A quadcopter's 44 g camera, 19 mm wide, is held between two upright side plates, and this is one of them. Measured from the camera's tilt axis, each side of the camera has an M2 thread on the axis and another 10 mm behind it, and the pilot must be able to set any tilt from 5 degrees down to 20 up and have it stay there. The lens is 29 mm across, so it overlaps the side plates; it begins 11.5 mm ahead of the axis and swings in front of them. The plate stands between two horizontal plates, which standoffs hold 47 mm apart, with the axis midway; the upper is 2.5 mm thick and the lower 3 mm, and each has a round-ended slot 7 mm long and 2.1 mm wide in line with the axis, beyond which nothing may stand out. It must not rattle under rotor vibration; 400 are needed a year.

The slots are 2.1 mm wide, so the cheek is 2 mm sheet. Phenolic laminate is light enough and is routed in one pass with all its holes.

Rattle is settled by size. The shoulders are 47.3 mm apart, 0.3 mm more than the gap, so the two plates nip the cheek when they are screwed together. The standoffs and the routed cheek each vary by about 0.1 mm, which would turn a nip of only 0.1 mm into a gap of 0.1 mm; from 0.3 mm it leaves a nip of 0.1 to 0.5 mm, which the plates take by bending. The slots' round ends have room for a tab 5.54 mm wide if the sheet is exactly 2 mm thick. Laminate sold as 2 mm varies by 0.1 mm or more, and from 2.02 mm up a 5.5 mm tab would jam. So the tabs are 5.2 mm wide, and the sheet is sanded or picked to between 1.9 and 2 mm; the nip holds the cheek fore and aft. The tabs are 2.3 mm high and stay inside even the thinner plate. Small round reliefs beside each tab clear the cutter's corner radius, so that the shoulders seat.

An M2 screw through a 2.2 mm hole is the pivot. A second runs in a curved slot of 10 mm radius, whose ends stop the camera at 10 degrees down and 25 up, a little more than asked. The cheek's front edge is cut back for the lens, and clears it by 0.4 mm at 20 degrees up, but by only 0.09 mm at 25, where the pivot's 0.1 mm of play can let them touch. Tightening both screws holds the tilt by friction, and the plate is wide enough round the slot for washers to bear on.

The model, in build123d:

```python
"""Camera cheek. Lies flat, with its origin on the tilt axis: x runs toward the craft's tail, y upward. The lock screw's slot limits the tilt."""

import math
from build123d import *

M2_CLEAR = 2.2
ROTORS = [("front right", -1, -1, 1, 132), ("rear right", -1, 1, -1, 49), ("rear left", 1, 1, 1, 127), ("front left", 1, -1, -1, 49)]
CORNERS = [(sx, sy) for _, sx, sy, _, _ in ROTORS]
TOP_T = 2.5
STANDOFF_L = 47
TILT = (-10, 25)
LOCK_R = 10
CHEEK_T = 2  # sheet sanded or picked to between 1.9 and 2
TAB_W = 5.2  # the slots' round ends have room for 5.54 at 2 thick
CHEEK_H = STANDOFF_L + 0.3  # taller than the standoffs, so that the plates nip its shoulders even when both vary by 0.1
CHEEK_EDGE = [(21, 11, 2), (16, 16, 2), (5, 16, 1.5), (5, CHEEK_H / 2, 0)]
CHEEK_NOSE = [(-5, CHEEK_H / 2, 0), (-5, 15, 2), (-10, 6, 12)]


def polar(radius, angle):
    return radius * math.cos(math.radians(angle)), radius * math.sin(math.radians(angle))


def four(x, y):
    return [(sx * x, sy * y) for sx, sy in CORNERS]


def flip_y(corners):
    return [(x, -y, r) for x, y, r in reversed(corners)]


def outline(corners, plane=Plane.XY):
    """A closed sketch through corners (x, y, radius)."""
    bends = []
    for before, (x, y, r), after in zip(corners[-1:] + corners[:-1], corners, corners[1:] + corners[:1]):
        at = Vector(x, y)
        back, ahead = (Vector(*before[:2]) - at).normalized(), (Vector(*after[:2]) - at).normalized()
        half = math.radians(back.get_angle(ahead)) / 2
        crown = at + (back + ahead).normalized() * (r / math.sin(half) - r) if r else None
        bends.append((at + back * (r / math.tan(half)), crown, at + ahead * (r / math.tan(half))))
    with BuildSketch(plane) as sketch:
        with BuildLine():
            for (start, crown, end), (following, _, _) in zip(bends, bends[1:] + bends[:1]):
                if crown:
                    ThreePointArc(start, crown, end)
                if (following - end).length > 1e-6:
                    Line(end, following)
        make_face()
    return sketch.sketch


half, play = CHEEK_H / 2, math.degrees((M2_CLEAR - 2) / 2 / LOCK_R)
upper = CHEEK_EDGE + [(TAB_W / 2, half, 0), (TAB_W / 2, half + TOP_T - 0.2, 0.5), (-TAB_W / 2, half + TOP_T - 0.2, 0.5), (-TAB_W / 2, half, 0)] + CHEEK_NOSE
with BuildPart() as cheek:
    with BuildSketch():
        add(outline(upper + flip_y(upper)))
        with Locations(*four(TAB_W / 2 + 0.8, half)):  # reliefs, so that the shoulders seat
            Circle(0.8, mode=Mode.SUBTRACT)
        Circle(M2_CLEAR / 2, mode=Mode.SUBTRACT)
        SlotArc(Edge.make_three_point_arc(polar(LOCK_R, play - TILT[1]), polar(LOCK_R, 0), polar(LOCK_R, -play - TILT[0])), M2_CLEAR, mode=Mode.SUBTRACT)
    extrude(amount=CHEEK_T)

result = cheek.part
```
